- Job: turn a robot's countershaft at a third of the motor's speed, by a GT2 belt of 2 mm pitch, 6 mm wide.
- Datum: the shaft's axis and the forearm's side face.
- Motor pulley: 20 teeth, 35.7 mm away. The belt's middle lies 5.3 mm from the face.
- Shaft: 5 mm, ending 16.5 mm from the face, with a flat 0.5 mm deep along its last 9 mm.
- A brass hexagon sits on the shaft and holds it with two M3 set screws. It is 12 mm across flats and 15 mm long, and begins 0.8 mm from the face. The screws lie 12 mm from its inner end, 120° apart, and must be reached from outside.
- Two of the motor's screws lie 25.5 mm from this axis. A 2.5 mm key must pass to them with the belt on.
- Torque: up to 0.8 N m.
- 150 a year, indoors.

Three times 20 teeth makes 60, with a pitch diameter of 38.2 mm. I print the pulley in ASA, and draw the teeth 0.5% large so that they shrink onto the belt's pitch.

Set screws would strip a plastic hub, so the brass hexagon takes them and the pulley only has to grip its flats. The pocket is 15 mm deep and 12.4 mm across as drawn, to close round the brass, which is glued in. A 1.2 mm cover at the outer end stops the hexagon and has a hole for the shaft's end. Two 3.4 mm holes in the hub lead a key to the set screws.

The toothed band is 7 mm wide for the 6 mm belt. The outer flange is 47 mm across, which leaves 2 mm to the middle of the motor's screws, enough for the key. The inner flange is lower, 42 mm, so that the belt can be slipped on over it. The pulley is printed standing on that flange, with support under the outer flange, which overhangs the teeth by 4.6 mm, and in the pocket under its cover.

CAD program (CadQuery, mm):

```python
"""Large wrist pulley, in its place on the forearm: its axis is y, and the forearm's side face lies at y = 37.5."""

import math
import cadquery as cq

LEAD = 0.6  # chamfer of the outer flange's rim
SHRINK, BEADS = 0.005, 0.2  # ASA shrinks by this share, and its beads close an opening by this much more
PLAY = 0.2  # a side, round the shaft's end
GT2 = (2, 0.25, 0.4, 0.7, 0.6, 0.3, 0.78, 0.68, 0.36, 0)
WRIST_SIDE = 37.5
COUNTER_D = 5
SHIM_T = 0.8
LARGE_TEETH = 60
LARGE_FLANGE_R = 23.5
FIRST_BELT_W = 6
LARGE_HUB_R, LARGE_HOLES = 9.5, (5.5, 2)  # two holes in its hub: radius, diameter
PULLEY_HUB_FLATS = 12
PULLEY_HUB_L = 15
PULLEY_HUB_SET = 12
PULLEY_COVER = 1.2
FIRST_BELT_Y = WRIST_SIDE + SHIM_T + 1.5 + FIRST_BELT_W / 2


def polar(r, degrees):
    return r * math.cos(math.radians(degrees)), r * math.sin(math.radians(degrees))


def opening(size, play=PLAY):
    """An opening as the printer lays it, to leave that play a side round metal of that size."""
    return round(size * (1 + SHRINK) + BEADS + 2 * play, 1)


def side(y):
    """A workplane across a link: its x and y are the link's x and z, and it faces the near side."""
    return cq.Workplane("XZ", origin=(0, y, 0))


def pitch_radius(form, teeth):
    return form[0] * teeth / math.tau


def toothed(plane, form, teeth, grow=0):
    """The outline of a pulley, with a groove on its x axis. grow: the share by which a print is drawn larger, to shrink onto its belt's pitch."""
    _, land, _, _, _, _, depth, top, floor, _ = form
    r = pitch_radius(form, teeth) * (1 + grow) - land
    low = r - depth
    point = lambda radius, angle: (radius * math.cos(angle), radius * math.sin(angle))
    outline = plane.moveTo(*point(r, -top / r))
    for k in range(teeth):
        a, b = math.tau * k / teeth, math.tau * (k + 1) / teeth
        outline = (
            outline.lineTo(*point(low, a - floor / low))
            .lineTo(*point(low, a + floor / low))
            .lineTo(*point(r, a + top / r))
            .threePointArc(point(r, (a + b) / 2), point(r, b - top / r))
        )
    return outline.close()


CLEARANCE = {3: 3.4, 4: 4.5, 5: 5.5, 6: 6.6}

inner = WRIST_SIDE + SHIM_T
y0 = inner + 1
y1 = y0 + FIRST_BELT_W + 1
face, top = FIRST_BELT_Y + 5, inner + PULLEY_HUB_L + PULLEY_COVER

# the belt goes on over the low inner flange
teeth = toothed(side(y1), GT2, LARGE_TEETH, SHRINK).extrude(y1 - y0)
inner_flange = side(y0).circle(round(pitch_radius(GT2, LARGE_TEETH) + 2)).extrude(y0 - inner)
flange_and_hub = (
    cq.Workplane("XY")
    .polyline([
        (0, y1),
        (LARGE_FLANGE_R, y1),
        (LARGE_FLANGE_R, face - LEAD),
        (LARGE_FLANGE_R - LEAD, face),
        (LARGE_HUB_R + 1, face),
        (LARGE_HUB_R, top),
        (0, top),
    ])
    .close()
    .revolve(360, (0, 0, 0), (0, 1, 0))
)
pulley = teeth.union(inner_flange).union(flange_and_hub)

hub_socket = (
    cq.Workplane(cq.Plane(origin=(0, inner, 0), xDir=(0, 0, 1), normal=(0, 1, 0)))
    .polygon(6, 2 * opening(PULLEY_HUB_FLATS, 0.05) / math.sqrt(3))
    .extrude(PULLEY_HUB_L)
)
shaft_hole = side(top).circle(opening(COUNTER_D) / 2).extrude(PULLEY_COVER)
hub_holes = (
    side(top)
    .pushPoints([(0, LARGE_HOLES[0]), (0, -LARGE_HOLES[0])])
    .circle(LARGE_HOLES[1] / 2)
    .extrude(PULLEY_COVER)
)
pulley = pulley.cut(hub_socket).cut(shaft_hole).cut(hub_holes)

for angle in (0, 120):  # the first screw bears on the shaft's flat
    x, z = polar(1, angle)
    screw_hole = (
        cq.Workplane(cq.Plane(origin=(0, inner + PULLEY_HUB_SET, 0), xDir=(0, 1, 0), normal=(x, 0, z)))
        .circle(CLEARANCE[3] / 2)
        .extrude(LARGE_HUB_R + 2)
    )
    pulley = pulley.cut(screw_hole)

result = pulley
```
